Closing a tape cartridge of 105.4 x 102 x 21.5 mm from above, this half meets the lower one 10.2 mm over the underside (z = 0), round a tongue 0.5 mm thick and 0.9 mm high. It sits in four 4.25 mm sockets, 7 to 9 mm up, and takes 2 mm screws from below. An ultrasonic weld also joins the tongue to this half along the front wall, from 22 to 48.5 mm right of the centre. On the reel's axis, at x = -1 from the centre, a brake with four 4.6 mm square keys at 8.5 mm radius rises 2.6 mm without turning; a 28 mm coil presses up with 3.3 N. The reel's top flange lies at z = 17.9 with a 37.2 mm bore, and may lift 1.2 mm and shift 0.5 mm. Near the right front stand a sliding door, 1.3 mm thick, and a leader pin with a staked spring. The door's spring bears on a fork of the lower half, 1.2 mm thick, which rises to z = 12.05 at the right wall, 13 mm behind the centre. Behind the rear wall are a write-protect slider, whose top lies at z = 19.1, and a leaning radio tag; a 79 x 17 mm label crosses the seam. ECMA-319 lowers the left front corner to 16 mm. We need 2,000,000 a year.

Most of the work is on the reel's axis. A four-lobed guide holds the brake's keys with about 0.1 mm of play, because more would let the brake lean and drag its teeth. Its mouth is flared, since the keys enter blind as the case closes.

Three rings surround the guide. The inner one seats the coil, the next is 36.2 mm outside and pilots the flange's bore with 0.5 mm to spare, and the outer one ends at z = 19.1 to stop the reel after 1.2 mm.

I mould the shell in polycarbonate, tough and open to the tag's field, with the gate in a dimple on the reel's axis. Long tapered spigots fill the sockets and take the screws. A roof holds the slider down, and two fingers hold the tag.

Outside there is a ribbed grip field 0.3 mm deep, with flutes in the sides. The four stacking recesses are 1 mm deep, each over a pad that keeps the wall thick.

The part in FreeCAD (millimetres):

```python
"""Upper shell."""

import FreeCAD as App
import Part
from FreeCAD import Vector
from math import atan2, copysign, cos, radians, sin, sqrt, tan

WIDTH, LENGTH, HEIGHT, SEAM = 105.4, 102, 21.5, 10.2
WALL, FLOOR, RIB, SKIN, DRAFT, PLAY = 1.3, 1.5, 1.2, 1.1, 0.6, 0.2
CORNER_R, EDGE_R, SEAM_BREAK, INSIDE_R, ROOT_R = 1.5, 0.7, 0.15, 0.5, 0.3
SIDE, END, MID, CEILING = WIDTH / 2, LENGTH / 2, HEIGHT / 2, HEIGHT - FLOOR
IN_X, IN_Y = SIDE - WALL, END - WALL
KEY_X, KEY_Y, KEY_R, LEDGE = -36.2, 7, 300, 16  # the lowered corner keys the cartridge
STACK_X, STACK_W, STACK_L, STACK_DEPTH = 25.2, 7, 4, 1
BELL, BELL_DEPTH = [(0, -26), (10.5, -27.2), (21.5, -31), (30, -35.8), (37.5, -41.2), (44, -44.7), (53, -47)], 0.3
GRIP_RIBS, GRIP_Y, GRIP_PITCH, GRIP_W = [17, 33, 42, 49, 56, 61, 66, 73, 81], -30.5, 2.1, 1
FLUTES, FLUTE_Y, FLUTE_Z, FLUTE_W, FLUTE_DEPTH = 6, -48, 11.7, 1.1, 0.4
ARROW_Y, ARROW_L, ARROW_W, ARROW_DEPTH, DART_Y, DART_L, DART_W = 38, 8.5, 16.5, 0.5, 41, 2.4, 3.4
DIMPLE_D, DIMPLE_DEPTH, GATE_D, GATE_SUNK = 4.2, 0.4, 2, 0.15
LABEL_X = 4.6
LABEL_W = 79
LABEL_H = 17
LABEL_R = 1.5
LABEL_RIM = 0.5
LABEL_DEPTH = 0.25
REEL_X = -1
WELL_R = 49.4
WELL_WALLS = [(-22, -25), (20, -25), (-22, 30)]  # where the ribs of each curved wall stand
SCREWS = [(-41.5, -37), (41.5, -37), (-32.5, 45), (45.8, 25)]
HEAD_Z = 5.5
SPIGOT_D = 4.4
PILOT_D = 1.8
GUIDE_R, GUIDE_Z, GUIDE_PLAY, STOP_RING_R, RING_T, LEAD_IN = 8, 10.5, 0.1, 23.5, 1.1, 0.3
LAP_T, LAP_H, LAP_PLAY, LAP_END = 0.5, 0.9, 0.05, 0.15
WELD_X = (22, 48.5)
WELD_CHEEK = 0.8
FLANGE_T = 1.4
FLANGE_BORE_R = 18.6
FLANGE_GAP = 12.9
REEL_PLAY = 0.5
LIFT = 0.7
LIFT_MAX = 1.2
DECK = MID - LIFT - FLANGE_GAP / 2
DRUM_TOP = DECK + FLANGE_GAP
KEY_AT = 8.5
KEY_W = 4.6
KEY_CORNER = 1
COIL_D = 28
PIN_X = 46.7
PIN_Y = 44.3
PIN_D = 3
LEAF_T = 0.2
LEAF_BASE = (-11.5, -5)
POSTS, POST_D, POST_HEAD, BACKSTOP_H = (-9.8, -6.7), 1.5, (2.4, 0.5), 2.6
BAY_HALF, THROAT_HALF, BAY_RAMP = 3.3, 2.1, 0.5
DOOR_X, DOOR_T, DOOR_L, DOOR_TRAVEL, DOORWAY_Y = 49.7, 1.3, 26.7, 19, 25.7
RAIL_H = 2.4
JAMB_H = 3.5
DOOR_Y = IN_Y - DOOR_L
GROOVE_X = DOOR_X + DOOR_T + PLAY
DOOR_COIL_D = 2.6
DOOR_FITTED = 36
FORK_SLOT = 2
FORK_Y, FORK_X, FORK_TOP = DOOR_Y - DOOR_FITTED, DOOR_X - FORK_SLOT / 2 - RIB, MID + DOOR_COIL_D / 2
WINDOW_X = (-47.1, -39.2)
WINDOW_Z = (5, 15.5)
WINDOW_STEP = (-40.8, 13.3)
STROKE = 4
SLIDER_X, SLIDER_Y, SLIDER_L, SLIDER_T, SLIDER_TOP = -50.8, -49.55, 20.5, 1.4, 19.1  # left end, outer face
DETENT_Y, DETENT_L, DETENT_T, DETENT_TOP, ROOT_W = -45, 14.7, 1.25, 16, 1.6  # detent leaf behind the plate
NOSE_H = 1.9
NOSE_R = 0.2
TOOTH_H = 1.9
RAMP = 37
TRACK_Y = SLIDER_Y + SLIDER_T + PLAY / 2
NOSE_X, NOSE_Y = SLIDER_X + ROOT_W + DETENT_L, DETENT_Y + DETENT_T + NOSE_H
TAG_X, TAG_Y, TAG_L, TAG_W, TAG_T, TAG_TILT, TAG_RIBS = 39, -46, 19, 10, 0.8, 45, (-7, 7)

REEL = Vector(REEL_X, 0, 0)
X, Y, Z = Vector(1, 0, 0), Vector(0, 1, 0), Vector(0, 0, 1)


def drafted(plan, z0, z1, taper=DRAFT):
    """Lofts a plan from z0 up or down to z1, narrowing by the draft; plan(inset) draws it with its edges moved in."""
    inset = abs(z1 - z0) * tan(radians(taper))
    ends = [plan(i).translated(Vector(0, 0, z)) for i, z in ((0, z0), (inset, z1))]
    return Part.makeLoft(ends, True, True)


def polygon(points):
    """Closed wire through the points."""
    points = [Vector(*p) for p in points]
    return Part.makePolygon(points + points[:1])


def box(x0, x1, y0, y1, z0, z1):
    low = Vector(min(x0, x1), min(y0, y1), min(z0, z1))
    return Part.makeBox(abs(x1 - x0), abs(y1 - y0), abs(z1 - z0), low)


def block(x0, x1, y0, y1, z0, z1):
    """A box with drafted sides."""
    def plan(i):
        return polygon([(x0 + i, y0 + i), (x1 - i, y0 + i), (x1 - i, y1 - i), (x0 + i, y1 - i)])

    return drafted(plan, z0, z1)


def boss(x, y, d, z0, z1, taper=DRAFT):
    """A round boss or hole."""
    height = abs(z1 - z0)
    return Part.makeCone(d / 2, d / 2 - height * tan(radians(taper)), height, Vector(x, y, z0), Vector(0, 0, z1 - z0))


def lowest_edges(shape):
    """Edges of the lowest face."""
    return min(shape.Faces, key=lambda f: f.CenterOfMass.z).Edges


def joined(corners):
    """Closed plan through round corners, each a centre, a radius and the directions of the arc's two ends.

    Straight sides join the corners, or an arc about the reel where the directions differ.
    """
    edges = []
    for (c, r, start, end), (next_c, next_r, next_start, _) in zip(corners, corners[1:] + corners[:1]):
        a, b = c + start * r, c + end * r
        edges.append(Part.Arc(a, c + (start + end).normalize() * r, b).toShape())
        to = next_c + next_start * next_r
        if end.cross(next_start).Length < 1e-6:
            edges.append(Part.LineSegment(b, to).toShape())
        else:
            middle = REEL + (b - REEL + to - REEL).normalize() * (b - REEL).Length
            edges.append(Part.Arc(b, middle, to).toShape())
    return Part.Wire(edges)


def rounded(w, l, r):
    """Plan of a rectangle with rounded corners."""
    x, y = w / 2 - r, l / 2 - r
    return joined([
        (Vector(x, y, 0), r, X, Y),
        (Vector(-x, y, 0), r, Y, -X),
        (Vector(-x, -y, 0), r, -X, -Y),
        (Vector(x, -y, 0), r, -Y, X),
    ])


def slot(length, width):
    """Plan of a slot with round ends."""
    r = width / 2
    x = length / 2 - r
    a, b, c, d = Vector(-x, -r, 0), Vector(x, -r, 0), Vector(x, r, 0), Vector(-x, r, 0)
    sides = [
        Part.LineSegment(a, b),
        Part.Arc(b, Vector(x + r, 0, 0), c),
        Part.LineSegment(c, d),
        Part.Arc(d, Vector(-x - r, 0, 0), a),
    ]
    return Part.Wire([s.toShape() for s in sides])


def key_corner(grow, inset=0):
    """Plan of the lowered corner, grown into the case."""
    start, end = Vector(KEY_X, END, 0), Vector(-SIDE, KEY_Y, 0)
    chord = end - start
    sag = KEY_R - sqrt(KEY_R**2 - (chord.Length / 2) ** 2)
    middle = (start + end) * 0.5 + Vector(chord.y, -chord.x, 0).normalize() * sag
    arc = Part.Arc(start, middle, end).toShape()
    shift = Vector(grow / cos(atan2(SIDE + KEY_X, END - KEY_Y)), 0, 0)
    a = start - arc.tangentAt(arc.FirstParameter) * 5 + shift
    m = middle + shift
    b = end + arc.tangentAt(arc.LastParameter) * 15 + shift
    centre = Part.Circle(a, m, b).Center
    a, m, b = [p + (p - centre).normalize() * inset for p in (a, m, b)]
    sides = Part.makePolygon([b, Vector(-SIDE - 10, b.y, 0), Vector(-SIDE - 10, a.y, 0), a])
    return Part.Wire([Part.Arc(a, m, b).toShape()] + sides.Edges)


def wall_ends(x, y, inset, r):
    """Round corners where a curved wall meets its two ribs, inset from the wall's well side."""
    sx, sy = copysign(1, x), copysign(1, y)
    x0, y0 = x + sx * (inset + INSIDE_R), y + sy * (inset + INSIDE_R)
    reach = WELL_R + inset + INSIDE_R
    a = Vector(x0, sy * sqrt(reach**2 - (x0 - REEL_X) ** 2), 0)
    b = Vector(REEL_X + sx * sqrt(reach**2 - y0**2), y0, 0)
    return [(a, r, X * -sx, (REEL - a).normalize()), (b, r, (REEL - b).normalize(), Y * -sy)]


def corner(x, y, inset):
    """Plan of the room in a corner behind a curved wall."""
    sx, sy = copysign(1, x), copysign(1, y)
    r = INSIDE_R - inset
    ends = wall_ends(x, y, RIB, r)
    x0, y0 = ends[0][0].x, ends[1][0].y
    x1, y1 = sx * (IN_X - INSIDE_R), sy * (IN_Y - INSIDE_R)
    return joined(ends + [
        (Vector(x1, y0, 0), r, Y * -sy, X * sx),
        (Vector(x1, y1, 0), r, X * sx, Y * sy),
        (Vector(x0, y1, 0), r, Y * sy, X * -sx),
    ])


def well(inset):
    """Plan of the reel well."""
    r = INSIDE_R - inset
    x1, y1 = IN_X - INSIDE_R, IN_Y - INSIDE_R
    runs = []
    for x, y in WELL_WALLS:
        sx, sy = copysign(1, x), copysign(1, y)
        # The ends of the curved walls stand out into the well, the other corners are hollow
        run = [(Vector(x - sx * INSIDE_R, sy * y1, 0), r, Y * sy, X * sx)]
        run += wall_ends(x, y, 0, INSIDE_R + inset)
        run += [(Vector(sx * x1, y - sy * INSIDE_R, 0), r, Y * sy, X * sx)]
        if sx * sy > 0:
            run = [(c, radius, end, start) for c, radius, start, end in reversed(run)]
        runs.append(run)
    return joined(runs[0] + runs[1] + [(Vector(x1, y1, 0), r, X, Y)] + runs[2])


def doorway(depth):
    """The tape's opening, the way for the drive's finger to the door's lip, and the leader pin's bay with its funnel."""
    opening = block(DOOR_X - PLAY, SIDE + 1, DOORWAY_Y, IN_Y + 0.1, depth + LAP_H, RAIL_H)
    finger = block(GROOVE_X, SIDE + 1, IN_Y - 1, END + 1, depth + LAP_H, JAMB_H)
    bay = box(PIN_X + LEAF_BASE[0] - PLAY, GROOVE_X, PIN_Y - BAY_HALF, PIN_Y + BAY_HALF, SKIN, JAMB_H)
    ends = [
        polygon([(x, PIN_Y - half, z), (x, PIN_Y + half, z), (x, PIN_Y + half, JAMB_H), (x, PIN_Y - half, JAMB_H)])
        for x, half, z in ((GROOVE_X, THROAT_HALF, SKIN), (SIDE, BAY_HALF, SKIN - BAY_RAMP))
    ]
    funnel = Part.makeLoft(ends, True, True)
    return opening, finger, bay, funnel


def tray(depth):
    """The shell's case, with the floor at z = 0 and the rim at depth."""
    def outline(i):
        return rounded(WIDTH - 2 * i, LENGTH - 2 * i, CORNER_R - i)

    half = drafted(outline, depth - SEAM_BREAK, 0)
    half = half.makeFillet(EDGE_R, lowest_edges(half))
    half = half.fuse(drafted(outline, depth - SEAM_BREAK, depth, 45))
    half = half.cut(drafted(lambda i: key_corner(0, i), 0, HEIGHT - LEDGE))
    half = half.cut(drafted(lambda i: key_corner(EDGE_R / 2, i), 0, EDGE_R, 45))

    # Reel well and corner rooms
    hollow = drafted(well, depth, FLOOR)
    hollow = hollow.makeFillet(ROOT_R, lowest_edges(hollow))
    for x, y in WELL_WALLS:
        room = drafted(lambda i: corner(x, y, i), depth, FLOOR)
        hollow = hollow.fuse(room.makeFillet(ROOT_R, lowest_edges(room)))
    hollow = hollow.cut(drafted(lambda i: key_corner(WALL, i), 0, HEIGHT - LEDGE + FLOOR))
    half = half.cut(hollow)
    half = half.cut(box(DOOR_X - DOOR_COIL_D / 2, DOOR_X + DOOR_COIL_D / 2, FORK_Y - DOOR_TRAVEL, FORK_Y, MID - DOOR_COIL_D / 2, HEIGHT))  # way of the door's stem

    # The lower shell's tongue laps the upper's rebate, which a cheek closes to a groove at the weld
    half = half.fuse(block(*WELD_X, IN_Y - WELD_CHEEK, IN_Y + PLAY, FLOOR, depth))
    outside, inside = [
        Part.Face(rounded(2 * (IN_X + grow), 2 * (IN_Y + grow), INSIDE_R + grow))
        .translated(Vector(0, 0, depth))
        .extrude(Vector(0, 0, -LAP_H - LAP_END))
        for grow in (LAP_T + LAP_PLAY, -LAP_PLAY)
    ]
    half = half.cut(outside.cut(inside))

    # The slider's nose climbs this tooth over half the stroke and runs down it over the other
    slope = tan(radians(RAMP))
    peak = (NOSE_X + STROKE / 2, NOSE_Y - STROKE / 2 * slope - NOSE_R / 2)
    run = TOOTH_H / slope

    def tooth(i):
        x, tip, back = run - i, i / cos(radians(RAMP)), TOOTH_H + RIB / 2 - i
        flank = x * slope + tip
        return polygon([(0, tip), (x, flank), (x, back), (-x, back), (-x, flank)])

    half = half.fuse(
        drafted(tooth, FLOOR, depth)
        .translated(Vector(*peak, 0))
        .fuse(block(peak[0] - RIB / 2, peak[0] + RIB / 2, peak[1] + TOOTH_H, peak[1] + TOOTH_H + 2 * RIB, FLOOR, depth))
    )

    # Door groove between its rails, whose rear end stops the open door
    stop = DOOR_Y - DOOR_TRAVEL
    half = half.fuse(box(DOOR_X - PLAY - RIB, IN_X, stop - RIB, IN_Y + PLAY, FLOOR, RAIL_H + PLAY))
    half = half.cut(box(DOOR_X - PLAY, GROOVE_X, stop, IN_Y, SKIN, JAMB_H))
    for way in doorway(depth):
        half = half.cut(way)

    # Backstop of the leader pin, and the posts of its spring
    seat = box(PIN_X - PIN_D, PIN_X - PIN_D / 4, PIN_Y - PIN_D / 2, PIN_Y + PIN_D / 2, SKIN, BACKSTOP_H).cut(
        Part.makeCylinder(PIN_D / 2 + 0.1, JAMB_H, Vector(PIN_X + 0.1, PIN_Y, 0))
    )
    half = half.fuse(seat)
    for d, z, high in ((POST_D, SKIN, LEAF_T), (POST_HEAD[0], SKIN + LEAF_T, POST_HEAD[1])):
        for x in POSTS:
            half = half.fuse(Part.makeCylinder(d / 2, high, Vector(PIN_X + x, PIN_Y, z)))
    return half


def guide(grow, z0, z1, taper=DRAFT):
    """The four-lobed guide: a hub with two crossed keys."""
    across, wide = 2 * (KEY_AT + GUIDE_PLAY + grow) + KEY_W, KEY_W + 2 * (GUIDE_PLAY + grow)
    r = KEY_CORNER + GUIDE_PLAY + grow
    hub = boss(0, 0, 2 * (GUIDE_R + grow), z0, z1, taper)
    key = drafted(lambda i: rounded(across - 2 * i, wide - 2 * i, r - i), z0, z1, taper)
    return hub.fuse(key).fuse(key.rotated(Vector(0, 0, 0), Z, 90)).translated(REEL)


shell = tray(HEIGHT - SEAM).mirror(Vector(0, 0, MID), Z)

# Bell-shaped grip field with its ribs, and flutes in both sides
bell = [Vector(x, y, HEIGHT) for x, y in [(-x, y) for x, y in BELL[:0:-1]] + BELL]
curve = Part.BSplineCurve()
curve.interpolate(bell)
sides = Part.makePolygon([
    bell[-1],
    Vector(BELL[-1][0], -END - 1, HEIGHT),
    Vector(-BELL[-1][0], -END - 1, HEIGHT),
    bell[0],
])
field = Part.Face(Part.Wire([curve.toShape()] + sides.Edges)).extrude(Vector(0, 0, -BELL_DEPTH))
shell = shell.cut(field)
for k, length in enumerate(GRIP_RIBS):
    rib = Part.Face(slot(length, GRIP_W)).extrude(Vector(0, 0, BELL_DEPTH))
    shell = shell.fuse(rib.translated(Vector(0, GRIP_Y - k * GRIP_PITCH, HEIGHT - BELL_DEPTH)))
for k in range(FLUTES):
    y = FLUTE_Y + k * GRIP_PITCH
    for x in (-SIDE, SIDE):
        shell = shell.cut(block(x - FLUTE_DEPTH, x + FLUTE_DEPTH, y - FLUTE_W / 2, y + FLUTE_W / 2, HEIGHT, FLUTE_Z))

# Stacking recesses, each over a pad that keeps the wall
for x in (REEL_X - STACK_X, REEL_X + STACK_X):
    for end in (-1, 1):
        shell = shell.fuse(box(x - STACK_W / 2 - RIB, x + STACK_W / 2 + RIB, end * (END - STACK_L - RIB), end * (IN_Y + PLAY), CEILING, HEIGHT - STACK_DEPTH - RIB))
        shell = shell.cut(box(x - STACK_W / 2, x + STACK_W / 2, end * (END - STACK_L), end * (END + 1), HEIGHT, HEIGHT - STACK_DEPTH))

# Insertion arrow, which deepens toward its point, and the dimple round the gate
point = Vector(0, ARROW_Y, HEIGHT) + Vector(0, ARROW_L, -ARROW_DEPTH).normalize() * ARROW_L
arrow = polygon([(-ARROW_W / 2, ARROW_Y, HEIGHT), (ARROW_W / 2, ARROW_Y, HEIGHT), (point.x, point.y, point.z)])
shell = shell.cut(Part.Face(arrow).extrude(Vector(0, 0, 2 * ARROW_DEPTH)))
dart = polygon([(-DART_W / 2, DART_Y, HEIGHT), (DART_W / 2, DART_Y, HEIGHT), (0, DART_Y + DART_L, HEIGHT)])
shell = shell.fuse(Part.Face(dart).extrude(Vector(0, 0, -ARROW_DEPTH)))
shell = shell.cut(boss(REEL_X, 0, DIMPLE_D, HEIGHT, HEIGHT - DIMPLE_DEPTH, 45))
shell = shell.fuse(Part.makeCylinder(GATE_D / 2, DIMPLE_DEPTH - GATE_SUNK, Vector(REEL_X, 0, HEIGHT - DIMPLE_DEPTH)))

# Four-lobed guide, with a flared mouth; its even play keeps the lifted brake level
shell = shell.fuse(guide(RIB, CEILING, GUIDE_Z))
shell = shell.cut(guide(0, GUIDE_Z, CEILING))
shell = shell.cut(guide(LEAD_IN, GUIDE_Z, GUIDE_Z + 2 * LEAD_IN, 45))

# Three rings seat the reel spring, pilot the upper flange's bore and limit the reel's lift
flange_top, pilot_r = DRUM_TOP + FLANGE_T, FLANGE_BORE_R - REEL_PLAY - RING_T
spring_ring, pilot_ring, stop_ring = [
    Part.makeCylinder(r + RING_T, CEILING - z, Vector(REEL_X, 0, z)).cut(
        Part.makeCylinder(r, CEILING - z, Vector(REEL_X, 0, z))
    )
    for r, z in ((COIL_D / 2 + PLAY, CEILING - RIB), (pilot_r, flange_top - 3 * LEAD_IN), (STOP_RING_R, flange_top + LIFT_MAX))
]
pilot_ring = pilot_ring.makeChamfer(LEAD_IN, [max(lowest_edges(pilot_ring), key=lambda e: e.Length)])
shell = shell.fuse(spring_ring).fuse(pilot_ring).fuse(stop_ring)

# Room for the lower shell's fork, and the rib that closes it over the door's stem
shell = shell.cut(box(FORK_X, IN_X + LAP_T + LAP_PLAY, FORK_Y - RIB - PLAY, FORK_Y + PLAY, SEAM, FORK_TOP + LAP_END))
shell = shell.fuse(block(FORK_X, IN_X + PLAY, FORK_Y - RIB, FORK_Y, CEILING, FORK_TOP + LAP_END))

# Screw bosses
for x, y in SCREWS:
    shell = shell.fuse(boss(x, y, SPIGOT_D, CEILING, HEAD_Z + FLOOR))
    shell = shell.cut(boss(x, y, PILOT_D, HEAD_Z + FLOOR, CEILING - 0.5))

# Slider's track, whose roof holds the plate down over its whole length
for y, z in ((-IN_Y - PLAY, SLIDER_TOP + PLAY), (TRACK_Y, DETENT_TOP + 2 * PLAY)):
    shell = shell.fuse(block(-IN_X - PLAY, SLIDER_X + SLIDER_L + STROKE, y, TRACK_Y + RIB, CEILING, z))

# Two fingers hold the memory tag on its ramps; they leave the wall above the lower shell's tongue
tag_room = (
    box(-TAG_L / 2, TAG_L / 2, -TAG_W, TAG_W, TAG_T + 0.3 - TAG_W, TAG_T + 0.3)
    .rotated(Vector(0, 0, 0), X, -TAG_TILT)
    .translated(Vector(TAG_X, TAG_Y, FLOOR + TAG_W / 2 * sin(radians(TAG_TILT))))
)
for x in TAG_RIBS:
    for y, z in ((-IN_Y - PLAY, SEAM + LAP_H + LAP_END), (-IN_Y + 1, FLOOR)):
        finger = block(TAG_X + x - WALL / 2, TAG_X + x + WALL / 2, y, TAG_Y, CEILING, z)
        shell = shell.fuse(finger.cut(tag_room))

# The label's recess and the slider's window, which cross the seam
recess = (
    Part.Face(rounded(LABEL_W + 2 * LABEL_RIM, LABEL_H + 2 * LABEL_RIM, LABEL_R + LABEL_RIM))
    .rotated(Vector(0, 0, 0), X, 90)
    .translated(Vector(LABEL_X, -END, MID))
    .extrude(Vector(0, LABEL_DEPTH, 0))
)
window = box(*WINDOW_X, -END, -IN_Y + PLAY, *WINDOW_Z).cut(
    box(WINDOW_STEP[0], WINDOW_X[1], -END, -IN_Y + PLAY, WINDOW_STEP[1], WINDOW_Z[1])
)
shell = shell.cut(recess).cut(window)

result = shell.removeSplitter()
Part.show(result)
```
